Behind the thumb of a brick-built hand a row of small gears lies open to view and to fingers. It needs a cover that looks like armour.

Datum: the first of two studs, where it leaves the inner face of the outer post. x runs along the post toward the thumb's tip, y to the back of the hand, z from the outer post toward the inner one.
- Studs: 4.84 mm across, 1.8 mm high, at x = 0 and 8 mm, pointing along z.
- The inner post's face lies at z = 4.2 mm. Both posts reach to y = 3.7 mm. From x = -12 to 19 mm a wall on the outer post closes the gap toward the palm, at y = -3.8 mm.
- Gears to be covered: four, 9.9 mm across, at x = -8, 0, 8 and 16 mm, centred on y = 0, z = 12 mm.
- A turning gear, 25.6 mm across, is centred at x = 32 mm in the same layer, and another of that size at x = -32 mm.
- Outside the outer post, another gear begins at z = -4.1 mm.
- It carries no load but handling, and is pushed on by hand, onto the outer post's studs before that post joins the thumb.
- 20,000 a year.

The only places to hold it are two studs in a 4.2 mm gap, while the gears lie beside that gap. So the piece has two parts: a flange that sits in the gap, and a shield that stands on it and reaches over the gears.

The flange is 3.8 mm thick. Its two sockets are 4.8 mm across and grip the 4.84 mm studs by 0.04 mm. That needs a brick mould that holds 0.01 mm; in an ordinary one, which holds 0.1 mm, the grip would scatter. The flange widens with draft toward the shield, and its other end keeps 0.1 mm from the outer post's wall.

The shield is 1.4 mm thick, bent to a radius of 28 mm across the thumb. Its inside lies about 8 mm behind the gears' axes at the crest and 6.5 mm at the inner edge, where the gear tips need 5. It covers 42 mm along the post. Its straight end clears the large gear at x = -32 mm by 0.7 mm. At the other end, a slanted point at x = 19 mm would leave the last 2 to 4 mm of the fourth small gear in sight. So the shield has a square end at x = 21 mm, from z = 8 to 16 mm, with slants from there to x = 14, z = 4 mm and to x = 15, z = 19 mm; it clears the large gear at x = 32 mm by 0.7 mm too. Its outer edge keeps 0.4 mm from the gear outside the post. A 4.9 mm hole goes through it.

It is moulded in ABS. The curved shield and the sockets are drawn in different directions, so the mould has two side cores. A solid 3.8 mm flange would leave a sink mark on the outside of the 1.4 mm shield. So the flange is cored from there, along y: a slot 1.4 mm wide, 13 mm long and 4.5 mm deep leaves walls of about 1.2 mm, and passes for a vent in the armour.

The part in build123d (millimetres):

```python
"""Thumb fairing. A cored flange with two sockets for studs, and a curved shield that stands on it behind the thumb's gears.
The origin lies on the first stud's axis in the middle of the gap, at z = 2.1 from the brief's datum."""

import math
from build123d import *

U = 8                                       # pitch of holes and studs
PLAY = 0.1                                  # each face stands back from the grid by this
DRAFT = 0.6
LEAN = math.tan(math.radians(DRAFT))
BEAM_W = 7.4
HOLE = 4.9
SOCKET = 4.8
X = Vector(1, 0, 0)
Z = Vector(0, 0, 1)


def at(x, y, z, along=X, face=Z):
    """A place: the element's own x lies along `along`, its own z (holes, studs, shank) along `face`."""
    return Plane((x, y, z), x_dir=along, z_dir=face).location


def grid(nx, ny=1):
    """Stud or hole centres of an nx by ny element, the first at the origin."""
    return [(i * U, j * U) for i in range(nx) for j in range(ny)]


SKIN = 1.4


def lug(span, thick, high):
    """A lug round holes that lie `span` apart along x. It rises from z = 0, and widens with draft toward its shell at y = -high."""
    with BuildSketch(Plane.ZX.offset(-high)) as foot:
        with Locations((thick / 2, 0)):
            Rectangle(thick, span + BEAM_W + 2 * high * LEAN)
    with BuildPart() as block:
        extrude(foot.sketch, high + BEAM_W / 2, taper=DRAFT)
        fillet(block.edges().filter_by(lambda edge: abs(edge.tangent_at().Z) > 0.9).group_by(Axis.Y)[-1], BEAM_W / 2 - PLAY)
    return block.part


SHIELD_R, SHIELD_BACK = 28, 9.5
VENT_LONG, VENT_WIDE, VENT_FLOOR = 13, 1.4, 3.8     # the slot that cores the flange from outside, so that the shield shows no sink mark

with BuildPart() as fairing:
    with BuildSketch(Plane.YZ):
        with Locations((SHIELD_BACK - SHIELD_R, U)):
            Circle(SHIELD_R)
            Circle(SHIELD_R - SKIN, mode=Mode.SUBTRACT)
    extrude(amount=3 * U, both=True)
    with BuildSketch(Plane.XZ):
        Polygon((-21, -5.8), (10, -5.8), (14, 2), (21, 6), (21, 14), (15, 17), (-21, 17), align=None)      # the square end covers the last small gear
        with Locations((-10, -1)):
            Circle(HOLE / 2, mode=Mode.SUBTRACT)
    extrude(amount=-2 * U, mode=Mode.INTERSECT)
    add(at(U / 2, 0, PLAY - U / 4, -X, Z) * lug(U, U / 2 - 2 * PLAY, SHIELD_BACK - 1.9))
    with BuildSketch(Plane.XZ.offset(-SHIELD_BACK)):
        with Locations((U / 2, 0)):
            Rectangle(VENT_LONG, VENT_WIDE)
    extrude(amount=SHIELD_BACK - VENT_FLOOR, taper=DRAFT, mode=Mode.SUBTRACT)
    with Locations(*grid(2)):
        Cylinder(SOCKET / 2, U, mode=Mode.SUBTRACT)

result = fairing.part
```
